- Ties a surgical robot arm to an operating bed and closes its drum-shaped base from below. Datum: centre of the bed face, z up.
- Bed adaptor, open in the middle: four M8 on a 180 mm circle at 45°, 6 mm dowels at (0, ±101).
- Column: ring 96/80 mm, cut by 44 mm windows toward ±x and ±y into four legs on the diagonals, foot at z 8; eight M4 threads at radius 44, 7° either side of each diagonal.
- Drum cover: 215 mm inside; M4 bosses at (±50.5, ±87.5), z 10.
- A 62 mm circuit board leaves downward through the centre; fingers reach its plugs toward ±x. Its 1 mm lid has M3 holes at (±52, ±9).
- Socket panel at z 10: M3 at (±37, 61) and (±37, 91); plugs enter at (±20, 76).
- Controller posts, M2.5: (57, ±57), (96, ±28), z 10.
- Resistor, M3: (9.15, -62.1), (-9.15, -81.9). Earth, M4: (-42.4, 42.4). Wire clip, M3: (54, -22).
- Tilting moment 78 N m. Keep it light. 50 a year.

The 78 N m must get from a 96 mm ring to bolts on a 180 mm circle; elsewhere the plate only closes the drum. So it is a 213 mm disc of 6061-T6, 10 mm thick, milled from both sides, with four 22 mm ribs along the diagonals and a 1.5 mm floor between them.

At worst one bolt takes 78 / 0.18 = 433 N. At the ring's edge, 42 mm inward, that bends a rib with 18 N m: 78 MPa on 22 × 8 mm, as the recess takes 2 mm. The weakest line runs through the column's screws, 46 mm inward, with 20 N m: two 8 mm counterbores, 4.2 mm deep, leave a section modulus of about 110 mm³ there, counting the metal beside the lid's seat. That is 182 MPa if the column's foot takes no share, against a yield of 276 MPa: a factor of 1.5, no more.

A recess 2 mm deep centres the column. The central opening is 72 mm round with a bay at each end, 96 mm overall, so that the board passes and fingers reach its plugs. The lid sits in a 3 mm recess and stays clear of the bed. A 78 × 38 mm slot leaves room round the two plugs. Metal stays at full height round the socket window, the lid's seat and the drum screws. The resistor gets a 4.5 mm pad for its threads.

CAD program (FreeCAD, mm):

```python
"""Base plate. Four ribs carry the column to the foot bolts; a thin floor closes the drum between them."""

import math
import FreeCAD as App
import Part
from FreeCAD import Vector


def polar(r, angle, about=(0, 0)):
    return about[0] + r * math.cos(math.radians(angle)), about[1] + r * math.sin(math.radians(angle))


def bolt_circle(d, count, first=0, about=(0, 0)):
    return [polar(d / 2, first + 360 * k / count, about) for k in range(count)]


def both_sides(*points):
    return [(side * x, z) for x, z in points for side in (1, -1)]


ROOM = 0.4
LEAD = 0.4
BASE_R, BASE_T, BASE_FLOOR, BASE_PAD, BASE_RIM_R, BASE_RIB, FOOT_PCD, DRUM_PCD = 106.5, 10, 1.5, 4.5, 103, 22, 180, 202
STAND_D = 96
STAND_BORE = 80
STAND_FOOT = 8
HATCH_HOLE_R = 36
HATCH_BAY = (48, 19)
HATCH_LAND = 2
HATCH_SEAT = 3
HATCH_SCREWS = both_sides((52, 9), (52, -9))
SOCKETS = both_sides((20, 76))
SOCKET_ROOM = 19
SOCKET_SCREWS = both_sides((37, 61), (37, 91))
EARTH_STUD = polar(60, 135)
RESISTOR_AT, RESISTOR_LUGS = (0, -72), [(9.15, 9.9), (-9.15, -9.9)]  # HS25 pattern
CLIP_REACH = 7
CONTROLLER_POSTS = [(57, 57), (57, -57), (96, 28), (96, -28)]
PITCH = {2: 0.4, 2.5: 0.45, 3: 0.5, 4: 0.7, 5: 0.8, 6: 1, 8: 1.25}  # ISO 261
CLEARANCE = {2.5: 2.9, 3: 3.4, 4: 4.5, 5: 5.5, 6: 6.6}  # ISO 273
HEAD = {2.5: 4.5, 3: 5.5, 4: 7, 5: 8.5, 6: 10}  # ISO 4762
Z = Vector(0, 0, 1)


def oblong(x0, x1, y0, y1, z0, z1):
    return Part.makeBox(x1 - x0, y1 - y0, z1 - z0, Vector(x0, y0, z0))


def disc(r, z0, z1, centre=(0, 0)):
    return Part.makeCylinder(r, z1 - z0, Vector(centre[0], centre[1], z0))


def hole_cutter(kind, d, depth, blind, step, at, way):
    r = d / 2
    cutter = Part.makeCylinder(r, depth, at, way)
    if step[1]:
        cutter = cutter.fuse(Part.makeCylinder(step[0] / 2, step[1], at, way))
    elif kind in ("ream", "bore"):
        cutter = cutter.fuse(Part.makeCone(r + LEAD, r, LEAD, at, way))
    if blind and kind == "tap":
        # the drill that goes before the tap runs two pitches deeper
        core, deep = d - PITCH[d], depth + 2 * PITCH[d]
        cutter = cutter.fuse(Part.makeCylinder(core / 2, deep, at, way))
        cutter = cutter.fuse(Part.makeCone(core / 2, 0, core / 2 * math.tan(math.radians(20)), at + way * deep, way))
    return cutter


def holes(kind, d, face, way, points, depth, blind=False, step=(0, 0)):
    """Like holes in one face; the points are its two other coordinates."""
    return [hole_cutter(kind, d, depth, blind, step, Vector(u, v, face), way) for u, v in points]


def bolt_holes(size, face, way, points, depth, sink=0):
    return holes("drill", CLEARANCE[size], face, way, points, depth, step=(HEAD[size] + 1, sink))


def blended(shape, radius):
    """Upright prisms, all corners rounded."""
    rounded = []
    for solid in shape.removeSplitter().Solids:
        corners = []
        for edge in solid.Edges:
            if edge.BoundBox.ZLength < 1:
                continue
            middle = edge.CenterOfMass
            faces = [f for f in solid.Faces if any(e.isSame(edge) for e in f.Edges)]
            ways = [f.normalAt(*f.Surface.parameter(middle)) for f in faces]
            # walls that run on smoothly have no corner
            if len(ways) == 2 and abs(ways[0].dot(ways[1])) < 0.999:
                corners.append(edge)
        rounded.extend(solid.makeFillet(radius, corners).Solids)
    return rounded[0] if len(rounded) == 1 else Part.makeCompound(rounded)


STAND_SCREWS = [polar((STAND_D + STAND_BORE) / 4, leg + side * 7) for leg in (45, 135, 225, 315) for side in (1, -1)]
BASE_CLIP = (54, -15)


def base_holes():
    return {"recess": holes("bore", STAND_D, BASE_T, -Z, [(0, 0)], BASE_T - STAND_FOOT, blind=True),
            "foot": holes("tap", 8, 0, Z, bolt_circle(FOOT_PCD, 4, 45), BASE_T),
            "foot dowels": holes("ream", 6, 0, Z, bolt_circle(DRUM_PCD, 2, 90), BASE_T),
            "stand": bolt_holes(4, 0, Z, STAND_SCREWS, STAND_FOOT, sink=4.2),
            "drum": bolt_holes(4, 0, Z, both_sides(polar(DRUM_PCD / 2, 60), polar(DRUM_PCD / 2, -60)), BASE_T, sink=4.2),
            "hatch": holes("tap", 3, HATCH_SEAT, Z, HATCH_SCREWS, BASE_T - HATCH_SEAT),
            "posts": holes("tap", 2.5, BASE_T, -Z, CONTROLLER_POSTS, BASE_T),
            "sockets": holes("tap", 3, BASE_T, -Z, SOCKET_SCREWS, BASE_T),
            "clip": holes("tap", 3, BASE_T, -Z, [(BASE_CLIP[0], BASE_CLIP[1] - CLIP_REACH)], 5, blind=True),
            "earth": holes("tap", 4, BASE_T, -Z, [EARTH_STUD], BASE_T),
            "resistor": holes("tap", 3, BASE_PAD, -Z, [(RESISTOR_AT[0] + x, RESISTOR_AT[1] + y) for x, y in RESISTOR_LUGS], BASE_PAD)}


def hatch_outline(z0, z1, more=0, end=HATCH_BAY[0]):
    """Round for the circuit board, with a bay at each end in which fingers reach its plugs."""
    bay = oblong(-end - more, end + more, -HATCH_BAY[1] - more, HATCH_BAY[1] + more, z0, z1)
    return blended(disc(HATCH_HOLE_R + more, z0, z1).fuse(bay), 6.5)


hatch_end, (socket_x, socket_y) = HATCH_SCREWS[0][0] + HATCH_LAND, SOCKETS[0]
plate = Part.makeCylinder(BASE_R, BASE_T)

rib = oblong(BASE_RIM_R / 2 - 20, BASE_RIM_R * 3 / 2 - 20, -BASE_RIB / 2, BASE_RIB / 2, BASE_FLOOR, BASE_T)
kept = [rib.rotated(Vector(0, 0, 0), Z, angle) for angle in (45, 135, 225, 315)]
kept.append(oblong(-56, 56, socket_y - SOCKET_ROOM - 2.5, BASE_R, BASE_FLOOR, BASE_T))
kept.append(hatch_outline(BASE_FLOOR, BASE_T, HATCH_LAND + 4.5, hatch_end - 2))
kept += [disc(8, BASE_FLOOR, BASE_T, polar(DRUM_PCD / 2, angle)) for angle in (240, 270, 300)]
kept += [disc(5, BASE_FLOOR, BASE_T, post) for post in CONTROLLER_POSTS[2:]]
pocket = disc(BASE_RIM_R, BASE_FLOOR, BASE_T).cut(kept)
plate = plate.cut(blended(pocket, 3.2).Solids)

pad = oblong(RESISTOR_AT[0] - 15, RESISTOR_AT[0] + 15, RESISTOR_AT[1] - 14, RESISTOR_AT[1] + 14, BASE_FLOOR, BASE_PAD)
plate = plate.fuse(blended(pad, 3)).removeSplitter()

# room for fingers round the plugs' nuts
low, high = socket_y - SOCKET_ROOM, socket_y + SOCKET_ROOM
slot = Part.Wire([
    Part.Arc(Vector(socket_x, low, 0), Vector(socket_x + SOCKET_ROOM, socket_y, 0), Vector(socket_x, high, 0)).toShape(),
    Part.LineSegment(Vector(socket_x, high, 0), Vector(-socket_x, high, 0)).toShape(),
    Part.Arc(Vector(-socket_x, high, 0), Vector(-socket_x - SOCKET_ROOM, socket_y, 0), Vector(-socket_x, low, 0)).toShape(),
    Part.LineSegment(Vector(-socket_x, low, 0), Vector(socket_x, low, 0)).toShape(),
])
plate = plate.cut([hatch_outline(0, BASE_T), Part.Face(slot).extrude(Vector(0, 0, BASE_T))])
plate = plate.cut(hatch_outline(0, HATCH_SEAT, HATCH_LAND + ROOM, hatch_end)).removeSplitter()
plate = plate.cut([cutter for group in base_holes().values() for cutter in group])

result = plate.removeSplitter()
Part.show(result)
```
